Job: take the drive from a motor pinion to the hollow input of the reducer that turns a robot's waist, and carry the bearing that steadies that input from below. Cables rise through the middle.

Interfaces, with z upwards from the lower face of that bearing:
- bearing 45 × 58 × 7, at z 0 to 7;
- pinion: 23 teeth, module 1.5, 20°, axis 50.25 mm away, teeth from z 8 to 22, each thinned by 0.04 mm, tip diameter 37.5;
- reducer input: end face at z 23, 48 mm outside, with six M3 threads 8 mm deep on a 38 mm circle;
- standing cable tube, 28 mm outside, right through.

Peak torque, with the reducer's losses, is 5.8 N m at up to 3,130 rpm, with frequent reversals. Backlash shows at the tool, so keep it near 0.08 mm. Grease lubrication. We build 1,000 a year.

The centre distance and pinion leave 44 teeth. At the 33 mm pitch radius, 5.8 N m is 176 N; over a 12 mm face that bends the teeth at about 25 MPa. Strength isn't the problem: accuracy and wear are.

I use 42CrMo4 bar that is sold tempered. It needs no quench after cutting, which would distort the teeth. The blank is turned and drilled, its bearing seat and pilot are ground, and the teeth are hobbed last from those surfaces, so all three share one axis. Each tooth is thinned by 0.04 mm, half of the backlash.

The teeth run from z 9 to 21, inside the pinion's by 1 mm at each end. Below them a 48.5 mm shoulder locates the bearing. Above, a 48 mm recess 2 mm deep centres the gear on the reducer input. Six 3.4 mm holes take M3 screws from below, each carrying only 5.8 / 0.019 / 6 = 51 N. The 31 mm bore leaves 1.5 mm round the tube.

The model, in CadQuery:

```python
"""J1 gear."""

import math
import cadquery as cq

J1_MODULE = 1.5
J1_GEAR_TEETH = 44
J1_THINNING = 0.04
J1_GEAR = [(15.5, 0), (22.5, 0), (22.5, 7), (24.25, 7), (24.25, 9), (34.5, 9), (34.5, 21), (27, 21), (27, 25), (24, 25), (24, 23), (15.5, 23)]


def flank_angle(module, teeth, r, backlash):
    """Half the angle that a 20 degree involute tooth fills at radius r."""
    base, involute = module * teeth / 2 * math.cos(math.radians(20)), lambda a: math.tan(a) - a
    return (math.pi / 2 - backlash / module) / teeth + involute(math.radians(20)) - involute(math.acos(min(base / r, 1)))


def spur_outline(module, teeth, backlash=J1_THINNING):
    root, pitch, tip = module * (teeth / 2 - 1.25), module * teeth / 2, module * (teeth / 2 + 1)

    def at(k, r, way):
        a = 2 * math.pi * k / teeth + way * flank_angle(module, teeth, r, backlash)
        return (r * math.cos(a), r * math.sin(a))

    outline = cq.Workplane("XY").moveTo(*at(0, root, -1))
    for k in range(teeth):
        if k:
            outline = outline.lineTo(*at(k, root, -1))
        outline = (
            outline.threePointArc(at(k, pitch, -1), at(k, tip + 0.1, -1))
            .lineTo(*at(k, tip + 0.1, 1))
            .threePointArc(at(k, pitch, 1), at(k, root, 1))
        )
    return outline.close()


gear = (
    cq.Workplane("XZ")
    .polyline(J1_GEAR)
    .close()
    .revolve(360, (0, 0, 0), (0, 1, 0))
    .faces("<Z or >Z")
    .edges()
    .chamfer(0.5)
)
teeth = spur_outline(J1_MODULE, J1_GEAR_TEETH).extrude(27).translate((0, 0, -1))
gear = gear.intersect(teeth)

screws = cq.Workplane("XY").polarArray(38 / 2, 0, 360, 6).circle(3.4 / 2).extrude(23)
gear = gear.cut(screws)

result = gear
```
